Two small conveyors on each track of a solar cell stringer share this driven roller, which carries either one belt 140 mm wide in the middle or two belts 25 mm wide at ±70 mm, always with the belt's inner face 15 mm from the axis. Measured from the middle, the side plates have their inner faces at ±95 mm and are 10 mm thick; at one end a gearmotor's 10 mm shaft with a 1 mm flat reaches 26 mm in from the plate's outer face, among M4 screw heads that stand 4 mm proud inside on a 34 mm circle, and at the other end sits a 10 mm polymer bush with a 1 mm flange inside the plate. The motor gives 1.8 N·m, the belts are centred elsewhere, and the yearly need is 400.

Because the belts are centred elsewhere, the barrel can stay a plain cylinder. That allows 30 mm bright bar of 304 stainless, which needs turning only at its ends and no coating that belts could wear off.

The barrel is 183.8 mm long and not central. At the motor it stops 5.1 mm from the plate, 1.1 mm clear of the screw heads, which would otherwise rub on its end. At the other end it runs 0.1 mm from the bush's flange. Belts at ±70 mm still lie fully on it.

The bore is 10 mm wide and 12.9 mm deep. The motor shaft enters by 10.9 mm and does not touch the bottom. An M4 set screw bears on the shaft's flat and carries the torque, which pulls the belts with 1.8/0.015 = 120 N. Without this screw the shaft would turn idly in the bore. Its hole is tapped radially through the 10 mm wall into the bore, 5 mm from the barrel's motor end. There it stops 0.4 mm short of the nearer belt, whose edge runs 7.4 mm from that end. A screw 8 mm long ends 3 mm below the barrel's surface. The journal is turned to 9.95 mm, so it has 0.05 mm play in the bush.

CAD program (CadQuery, mm):

```python
"""Small drive roller."""

import cadquery as cq

SMALL_HEAD_SHAFT, SMALL_HEAD_REACH = 10, 26
SMALL_HALF = 95
SMALL_SIDE = 10
SMALL_ROLLER = 30
SMALL_JOURNAL = 10
SET_SCREW, SET_SCREW_INSET = 4, 5  # M4; from the barrel's motor end

r, j, face, end = SMALL_ROLLER / 2, SMALL_JOURNAL / 2 - 0.025, SMALL_HALF - 1.1, SMALL_HALF + SMALL_SIDE

# A profile of (radius, z), revolved about z.
profile = [
    (0, 4 - face),
    (r, 4 - face),
    (r, face),
    (j, face),
    (j, end - 0.5),
    (j - 0.5, end),
    (0, end),
]
roller = cq.Workplane("XZ").polyline(profile).close().revolve(360, (0, 0), (0, 1))

# Bore for the gearhead shaft
bore = (
    cq.Workplane("XY", origin=(0, 0, -face))
    .circle(SMALL_HEAD_SHAFT / 2)
    .extrude(SMALL_HEAD_REACH + 2 - end + face)
)

# Radial hole for the set screw, through one wall into the bore; tapped M4, drawn at the thread's full diameter
screw_hole = (
    cq.Workplane("YZ", origin=(0, 0, 4 - face + SET_SCREW_INSET))
    .circle(SET_SCREW / 2)
    .extrude(r + 1)
)

result = roller.cut(bore).cut(screw_hole)
```
